The chest electronics of a lobby robot, about 2 kg with speakers and brackets, need a shelf. Millimetres from the robot's centre, front −y. The body's inside is an oval here, which leaves x ±235 and y −260 to 240 on its axes.

- Four 20 × 20 uprights pass through at (±110, −90) and (±110, 155). Angles on them carry the shelf by M4 screws at x = ±75 and ±87, same y.
- Speaker brackets, feet out to x = ±208, M3 from below: (±192, ±25). Fan bracket, foot out to y = 203: (±25, 187). Plug bracket underneath, M3 from above: (±25, 134).
- Modules, M3 from above: (±65, −72), (−85, 85), (−11, 85), (−145, 22), (−79, 22).
- Board standoffs, 4.2 holes: x 11 and 85, y 30 and 84.
- Main cable, 38 grommet: (150, 108).

It comes down over the uprights from above. 200 a year.

The load is light and everything on it is screwed flat, so this is a plain laser-cut plate, 3 mm aluminium 6061-T6, anodised. At 3 mm the M3 screws of the modules can be tapped straight into it.

The outline follows the parts. It is widest, ±212, where the speaker brackets stand, and runs back to y = 205 under the fan bracket. Between these points it is cut off at a slant to follow the round body, and at the front it ends at y = −135, just past the computer. Corners are rounded to 15 mm.

The uprights pass through square openings of 21 mm, half a millimetre clear all round, so the loaded shelf can be lowered over all four at once.

Holes for the brackets are plain, 3.4 mm, because the brackets carry the threads. Those for the angles are 4.5 mm for M4, which leaves some play to square up the uprights.

The part in CadQuery (millimetres):

```python
"""Shelf."""

import math
import cadquery as cq

PLATE_T = 3
PROFILE = 20
SHELF = [(130, -135), (212, -55), (212, 55), (175, 135), (110, 205)]
SHELF_R = 15
ANGLE_FOOT_HOLES = (13, 25)
TRUNK = (150, 108)
WAY_D = 38
SPEAKER_X = 208
FAN_Y = 203
STAND_FEET = [(-16, -25), (-16, 25)]
BAY_Y = 150
UNITS = {
    "Interaction computer": ((0, -72), (120, 100)),
    "Router": ((-48, 85), (64, 52)),
    "Amplifier": ((-112, 22), (56, 60)),
}
EAR = 10
CHEST_BOARD = ((48, 57), (84, 64))
CLEAR = {3: 3.4, 4: 4.5}


def pair(*points):
    return [(side * x, y) for x, y in points for side in (1, -1)]


def four(x, y):
    return pair((x, -y), (x, y))


def both(half):
    return half + [(-x, y) for x, y in half[::-1]]


UPRIGHTS = pair((110, -90), (110, 155))


def angle_screws():
    """Screws that come through the plate into the feet of bent angles."""
    return [(x - math.copysign(PROFILE / 2 + foot, x), y) for x, y in UPRIGHTS for foot in ANGLE_FOOT_HOLES]


def stand_screws():
    speakers = pair(*[(SPEAKER_X + x, y) for x, y in STAND_FEET])
    return speakers + [(y, stand_y + x) for stand_y in (FAN_Y, BAY_Y) for x, y in STAND_FEET]


def unit_screws():
    return [(x + side * (size[0] + EAR) / 2, y) for (x, y), size in UNITS.values() for side in (1, -1)]


def standoffs():
    (x0, y0), (w, d) = CHEST_BOARD
    return [(x0 + x, y0 + y) for x, y in four(w / 2 - 5, d / 2 - 5)]


plate = cq.Workplane("XY").polyline(both(SHELF)).close().extrude(PLATE_T).edges("|Z").fillet(SHELF_R)

upright_openings = (
    cq.Workplane("XY")
    .pushPoints(UPRIGHTS)
    .rect(PROFILE + 1, PROFILE + 1)
    .extrude(PLATE_T)
    .edges("|Z")
    .fillet(1.5)
)

result = (
    plate.cut(upright_openings)
    .faces(">Z")
    .workplane(origin=(0, 0, 0))
    .pushPoints(angle_screws())
    .hole(CLEAR[4])
    .pushPoints(stand_screws())
    .hole(CLEAR[3])
    .pushPoints(unit_screws())
    .hole(3)
    .pushPoints(standoffs())
    .hole(4.2)
    .pushPoints([TRUNK])
    .hole(WAY_D)
)
```
